The exhaust duct of a sweeper's fan is a plain box, and its floor and roof need something that soaks up the fan's whine. The same piece should serve both. Inside, the duct is 102.6 mm high and at least 131 mm wide, with rounded corners. Measured forward from the rear wall, the first 94 mm are free; then comes a cable opening. Air leaves through a window in the rear wall, 92 mm wide and 62 mm high, which begins 14.5 mm above the floor and ends 26 mm below the roof. The air is filtered, dry and slightly warm. Two a machine make 6,000 a year.

Open foam on the two large faces takes sound out of the air as it passes, and needs no frame. Each pad is 10 mm thick: a thicker one on the floor would soon reach the window, which starts at 14.5 mm. Between the pads 82.6 mm of height remain. Over their width that is 110 × 82.6 mm, about 1.6 times the window's area, so they don't choke the fan.

The pad is 84 mm long, which fits the 94 mm between the rear wall and the cable opening. At 110 mm wide it stays about 10 mm off each side wall and so clear of the rounded corners.

It is a plain rectangle with 5 mm corners, cut from sheet on a steel-rule die. Both faces are alike, so either can be glued down.

The model, in build123d:

```python
"""Muffler liner."""

import math
from build123d import *

FOAM_T = 10
UP = (0, 0, 1)


def outline(points, plane=Plane.XY):
    """A face through (u, v) or (u, v, corner radius)."""
    face = Face(Wire.make_polygon([p[:2] for p in points]))
    for u, v, r in (p for p in points if len(p) > 2):
        face = face.fillet_2d(r, [min(face.vertices(), key=lambda c: math.hypot(c.X - u, c.Y - v))])
    return plane * face


def oblong(length, width, radius, plane):
    return outline([(u * length / 2, v * width / 2, radius) for u, v in ((1, 1), (-1, 1), (-1, -1), (1, -1))], plane)


LINER = (84, 110)

with BuildPart() as liner:
    extrude(oblong(*LINER, 5, Plane.XY), FOAM_T, dir=UP)

result = liner.part
```
